- Ballast that keeps a robotic mower's front casters on the ground uphill: at least 0.5 kg, centred at least 190 mm ahead of the drive axle.
- Datum: x forward from the drive axle, y from the middle, z up from the tops of the floor ribs on which it lies.
- Ribs: across at x 200 and 228, lengthwise at y 0 and ±52.
- Fixing points: two plastic bosses at x 200, y ±36. They are 8 mm across at the tip, 8.3 mm at rib level and 8 mm high, and take 3.5 mm thread-forming screws.
- Room: the cutter's mounting flange reaches x 183 on the centre line. Round caster housings of 40.5 mm radius stand about x 254, y ±68. Cables pass above z 25, and one of 3.5 mm runs lower, at z 9.5, from (243, 0) to (214, 62) and then straight back.
- It must not shift when the mower is knocked or set down hard.
- Inside a closed housing that may see condensation; 20,000 a year.

Half a kilogram must fit under 25 mm, so density decides. Concrete would need three times the height of iron. Cast iron is cheap and takes the odd outline without waste.

The block starts at x 186, clear of the cutter's flange, and is 110 mm wide. Ahead of x 209 it narrows to 40 mm at x 227, which leaves about 5 mm to each caster housing. At 22 mm high it weighs about 0.58 kg, centred near x 204.

It is sand cast, parted at its top face, with 2° of draft downward. Two sockets of 8.8 mm, 9 mm deep, are then drilled from below and drop over the bosses. The bosses take sideways knocks, and the screws in their 4.5 mm holes only hold the weight down. The sockets are 1 mm deeper than the bosses, so the iron rests on the ribs. Paint keeps condensation from rusting it.

The model, in build123d:

```python
"""Nose weight. Here the tops of the floor ribs, and so its underside, lie at z 82.5, not at 0; x and y are the brief's."""

from math import cos, radians, tan
from build123d import *

DRAFT, FINE = 1.0, 0.6  # degrees: walls; ribs, bores and guides
DRILL_POINT = 59  # degrees: half the angle of a drill's point
FLOOR_Z = 72
TUB_WALL = 3.5
FLOOR_RIB_Z = FLOOR_Z + TUB_WALL + 7
WEIGHT, WEIGHT_H, WEIGHT_DRAFT = [(186, 55, 5), (209, 55, 5), (227, 20, 10)], 22, 2  # its left half
WEIGHT_TOP, WEIGHT_RIB_X = FLOOR_RIB_Z + WEIGHT_H, 200
WEIGHT_SCREWS = [(WEIGHT_RIB_X, s * 36) for s in (-1, 1)]
WEIGHT_SOCKET = (8.8, 9)
WEIGHT_HOLE_D = 4.5


def lean(height, draft=DRAFT):
    return abs(height) * tan(radians(draft))


def both(half):
    """A whole outline from its left half."""
    return [*half, *((p[0], -p[1], *p[2:]) for p in reversed(half) if p[1])]


def corner_ways(corners):
    """Each corner with the directions in which the outline reaches and leaves it."""
    points = [Vector(*c[:2]) for c in corners]
    return [(p, (p - points[k - 1]).normalized(), (points[(k + 1) % len(points)] - p).normalized()) for k, p in enumerate(points)]


def grown(corners, grow):
    """An outline of corners (u, v, radius), anticlockwise and moved outward all round."""
    if sum(a[0] * b[1] - b[0] * a[1] for a, b in zip(corners, [*corners[1:], corners[0]])) < 0:
        corners = corners[::-1]
    out = []
    for corner, (p, a, b) in zip(corners, corner_ways(corners)):
        p += Vector(a.Y + b.Y, -a.X - b.X) * (grow / (1 + a.dot(b)))
        out.append((p.X, p.Y, max(corner[2] + (grow if a.cross(b).Z > 0 else -grow), 0.4) if any(corner[2:]) else 0))
    return out


def sketch(corners, at=0, grow=0, plane=Plane.XY):
    """The face inside an outline with rounded corners, on a plane's offset."""
    corners, turns = grown(corners, grow), []
    for (_, _, r), (p, a, b) in zip(corners, corner_ways(corners)):
        half = radians(a.get_angle(b)) / 2
        turns.append((p - a * r * tan(half), p + (b - a).normalized() * r * (1 / cos(half) - 1), p + b * r * tan(half)) if r else (p,))
    edges = []
    for turn, after in zip(turns, [*turns[1:], turns[0]]):
        edges += [Edge.make_three_point_arc(*turn)] if len(turn) > 1 else []
        edges.append(Edge.make_line(turn[-1], after[0]))
    return plane.offset(at) * Face(Wire(edges))


def drafted(corners, start, end, draft=DRAFT, grow=0, mode=Mode.ADD, plane=Plane.XY):
    """Extrudes an outline from start to end; it narrows by the draft."""
    return loft([sketch(corners, start, grow, plane), sketch(corners, end, grow - (lean(end - start, abs(draft)) if draft > 0 else -lean(end - start, -draft)), plane)], ruled=True, mode=mode)


def pins(points, root, tip, d, draft=FINE, mode=Mode.ADD, plane=Plane.XY):
    """Round bosses, d across at the tip and wider at the root."""
    seats = [Plane(plane.from_local_coords((p[0], p[1], root)), plane.x_dir, plane.z_dir * (1 if tip > root else -1)) for p in points]
    high = abs(tip - root)
    return add([Solid.make_cone(d / 2 + lean(high, draft), d / 2, high, seat) if draft else Solid.make_cylinder(d / 2, high, seat) for seat in seats], mode=mode)


def holes(points, mouth, floor, d, draft=FINE, plane=Plane.XY):
    """Round holes, d across at the floor."""
    pins(points, mouth, floor, d, draft, Mode.SUBTRACT, plane)


def level(part, z):
    """The outer edges of the face that lies at height z."""
    return max((f for f in part.faces().filter_by(Plane.XY) if abs(f.center().Z - z) < 0.01), key=lambda f: f.area).outer_wire().edges()


drilled = True

d, deep = WEIGHT_SOCKET
with BuildPart() as p:
    drafted(both(WEIGHT), WEIGHT_TOP, FLOOR_RIB_Z, WEIGHT_DRAFT)
    fillet(level(p, FLOOR_RIB_Z), 2)
    if drilled:
        holes(WEIGHT_SCREWS, FLOOR_RIB_Z, WEIGHT_TOP, WEIGHT_HOLE_D, 0)
        holes(WEIGHT_SCREWS, FLOOR_RIB_Z, FLOOR_RIB_Z + deep, d, 0)
        holes(WEIGHT_SCREWS, FLOOR_RIB_Z + deep, FLOOR_RIB_Z + deep + (d - WEIGHT_HOLE_D) / 2 / tan(radians(DRILL_POINT)), WEIGHT_HOLE_D, DRILL_POINT)

result = p.part
```
